This bar holds down the paper in an office file. It slides on two 4 mm posts, 80 mm apart, which bend 40 degrees toward the arches near the top; it must lift off over their tips. Measure from its top face, midway between the posts. Two 1.4 mm spring rods run along it, one on each side of the posts, and have to be held 33 mm either way from the middle, 3.4 mm off the centre line. They pinch each post with 21 N from both sides. A button slides 13 mm along the bar to spread them. Its cam, 9 x 7 mm, reaches down through the top; its saddle is 22.4 mm wide inside, and its 4 mm long barbs hook in 3.2 mm below the top. Other parts stand 14 mm behind the posts. Make 2,000,000 a year.

A shallow channel gives stiffness from thin sheet, so the bar is 0.5 mm DC01 from a progressive die, nickel plated. It is 112 mm long, 5 mm high and 22 mm wide, which leaves the button's saddle 0.2 mm on each side and keeps clear of the parts behind.

The post openings are 4.6 mm along the bar but 7 mm across it. A post leaning 40 degrees measures 4 / cos 40° = 5.2 mm across, so a 4.6 mm round hole would jam on the way off unless the bar were tilted well over with the post. The extra length lies on the side away from the arches.

Four tabs, 5 mm wide, are raised from the web and curled round the rods in assembly, so the rods need no fasteners. A slot of 22.2 x 7.2 mm lets the cam travel 13 mm, and its ends stop the button. Notches in the lower edges of the sides, 1.9 mm deep, give the barbs a track to hook under.

CAD program (CadQuery, mm):

```python
"""Compressor bar."""

from math import radians, tan
import cadquery as cq

PITCH = 80
WIRE = 4
RELIEF = 1.2
PLAY = 0.1
BAR_L, BAR_W, BAR_H, BAR_T, BAR_END_W, BAR_FLANGE = 112, 22, 5, 0.5, 10, 92  # compressor bar
OPENING_L, OPENING_W = 4.6, 7  # for the posts
CLIP_X, CLIP_W, CLIP_R, CLIP_CURL, CLIP_SLOPE, CLIP_RELIEF = 33, 5, 0.8, 240, 5, 0.6  # tabs curled round the rods
ROD_D = 1.4
ROD_SLOPE = 6.5
ROD_BITE = 0.12
BUTTON_PLAY = 0.2
BUTTON_TRAVEL = 13
CAM_L = 9
CAM_W = 7
BARB_L = 4
BARB_Z = 3.2


def rod_y(x):
    return (WIRE + ROD_D) / 2 - ROD_BITE + (PITCH / 2 - x) * tan(radians(ROD_SLOPE))


def turned(angle):
    return cq.Location((0, 0, 0), (0, 0, 1), angle)


def curl(radius, thickness, angle, width):
    """A tab that leaves the face z = 0 toward -y and curls up round the line y = 0, z = radius."""
    return (
        cq.Workplane("XZ")
        .moveTo(0, -thickness / 2)
        .rect(width, thickness)
        .revolve(angle, (0, radius, 0), (-1, radius, 0))
    )


def flange(width, thickness, leg):
    """A square bend that leaves the face z = 0 toward -y, and a leg beyond it."""
    upright = (
        cq.Workplane("XY")
        .box(width, thickness, leg, centered=(True, False, False))
        .translate((0, -2 * thickness, thickness))
    )
    return curl(thickness, thickness, 90, width).union(upright)


CLIP_FLAT = radians(CLIP_CURL) * (CLIP_R + BAR_T / 2)
CLIPS = [
    turned(turn) * cq.Location((side * CLIP_X, -rod_y(CLIP_X), 0), (0, 0, 1), side * CLIP_SLOPE)
    for side in (-1, 1)
    for turn in (0, 180)
]
TRACK_L, TRACK_H = BARB_L + BUTTON_TRAVEL + 2 * RELIEF, BAR_H - BARB_Z + PLAY

side, end = BAR_W / 2 - 2 * BAR_T, BAR_L / 2 - 2 * BAR_T  # where the flanges' bends begin
half = [(BAR_FLANGE / 2 + RELIEF, -side), (end - RELIEF, -BAR_END_W / 2), (end, -BAR_END_W / 2)]
half += [(x, -y) for x, y in half[::-1]]
piece = cq.Workplane("XY").polyline(half + [(-x, -y) for x, y in half]).close().extrude(-BAR_T)

openings = (
    cq.Workplane("XY")
    .center(0, (OPENING_W - OPENING_L) / 2)
    .rarray(PITCH, 1, 2, 1)
    .rect(OPENING_L, OPENING_W)
    .extrude(-BAR_T)
    .edges("|Z")
    .fillet(BAR_T)
)
piece = piece.cut(openings)

slot = (  # its ends stop the button
    cq.Workplane("XY")
    .center(BUTTON_TRAVEL / 2, 0)
    .slot2D(CAM_L + BUTTON_TRAVEL + BUTTON_PLAY, CAM_W + BUTTON_PLAY)
    .extrude(-BAR_T)
)
piece = piece.cut(slot)

window_l = CLIP_FLAT + CLIP_RELIEF
window = (
    cq.Workplane("XY")
    .center(0, -window_l / 2)
    .rect(CLIP_W + 2 * CLIP_RELIEF, window_l)
    .extrude(-BAR_T)
)
for clip in CLIPS:
    piece = piece.cut(cq.Workplane(obj=window.val().moved(clip)))

for turn, reach, length in ((0, side, BAR_FLANGE), (180, side, BAR_FLANGE), (90, end, BAR_END_W), (270, end, BAR_END_W)):
    place = turned(turn) * cq.Location((0, -reach, -BAR_T), (0, 1, 0), 180)
    bent = flange(length, BAR_T, BAR_H - 2 * BAR_T)
    piece = piece.union(cq.Workplane(obj=bent.val().moved(place)))

track = (  # track for the button's barbs
    cq.Workplane("XY")
    .box(TRACK_L, BAR_W, TRACK_H, centered=(True, True, False))
    .translate((BUTTON_TRAVEL / 2, 0, -BAR_H))
)
piece = piece.cut(track)

tab = curl(CLIP_R, BAR_T, CLIP_CURL, CLIP_W)
for clip in CLIPS:
    place = clip * cq.Location((0, 0, -BAR_T), (0, 1, 0), 180)
    piece = piece.union(cq.Workplane(obj=tab.val().moved(place)))

result = piece
```
